Design the soft face that meets furniture first when our floor robot bumps into it. The robot weighs 1.0 kg and drives at 0.22 m/s, many times an hour, against painted skirting and chair legs.

It sits on the ABS bumper's skirt. With the datum on the floor at the robot's centre, the skirt is a cone of radius 138.6 at 14 mm height and 138.2 at 31 mm. Both ends of the skirt are cut by steep planes that pass 93.2 mm from the centre at 13 mm height and lean 20.5° to the driving direction, closing toward the rear; they have 0.6° of draft, closing toward the top. The soft face must end flush with them.

It may stand out by 3 mm at most. Expect sunlight by windows, floor cleaner and dust. Yearly need: 100,000.

Each bump brings 0.5 × 1.0 × 0.22² = 0.024 J, so a thin layer is enough; its work is to spare paint, not to store energy. I make it 1.5 thick and 7 high, from 19.5 to 26.5 above the floor, near the middle of the skirt.

EPDM stands light and ozone by a window better than natural rubber does. The strip is pressed in a mould to the skirt's own curve and taper, about 304 mm along the arc, so its whole back lies on the bumper for glue. The mould also forms the two slanting ends, which then need no trimming to meet the bumper's cut ends.

The two long outer edges have bevels of 0.3, so no sharp rubber edge catches on furniture as the robot turns away; the upright edges at the ends have none, but are blunt, at about 132°. The back has no ribs or pegs: the glue area of about 304 × 7 = 2,100 mm² holds it, given a glue that grips EPDM, such as a cyanoacrylate over its primer. Common glues peel off this rubber.

The model, in FreeCAD:

```python
"""Bumper strip."""

import math
import FreeCAD as App
import Part
from FreeCAD import Vector

DRAFT = 0.6
LEAD = 0.3  # bevel of the long outer edges
RIDGE_TURN = 20.5
LID_TOP = 70
BUMPER_OUTSIDE = [(101, 68.8), (126.5, 64.2), (130, 60.5), (131.3, 36.3), (137.6, 32.2), (138.2, 31), (138.6, 14)]
BUMPER_END = 93.2  # the planes of the bumper's ends pass this far from the centre
STRIP_Z, STRIP_T = (19.5, 26.5), 1.5


def tan(angle):
    return math.tan(math.radians(angle))


def turned(profile):
    """A body of revolution through (radius, height) points."""
    points = [Vector(r, 0, z) for r, z in profile]
    face = Part.Face(Part.makePolygon(points + points[:1]))
    return face.revolve(Vector(0, 0, 0), Vector(0, 0, 1), 360)


def bumper_plan(z, end):
    """What lies between the bumper's two ends, at height z."""
    x = lambda y: end / math.cos(math.radians(RIDGE_TURN)) - y * tan(RIDGE_TURN)
    points = [Vector(s * x(y), y, z) for s, y in ((1, -150), (1, 0), (-1, 0), (-1, -150))]
    return Part.makePolygon(points + points[:1])


def skirt_r(z):
    (r1, z1), (r0, z0) = BUMPER_OUTSIDE[-2:]
    return r0 + (r1 - r0) * (z - z0) / (z1 - z0)


low, high = STRIP_Z
strip = turned([(skirt_r(low), low), (skirt_r(low) + STRIP_T - LEAD, low), (skirt_r(low) + STRIP_T, low + LEAD),
                (skirt_r(high) + STRIP_T, high - LEAD), (skirt_r(high) + STRIP_T - LEAD, high), (skirt_r(high), high)])

# the ends lean inward by the draft
foot = BUMPER_OUTSIDE[-1][1] - 1
between_ends = Part.makeLoft([bumper_plan(foot, BUMPER_END),
                              bumper_plan(LID_TOP, BUMPER_END - (LID_TOP - foot) * tan(DRAFT))], True, True)

result = strip.common(between_ends)
Part.show(result)
```
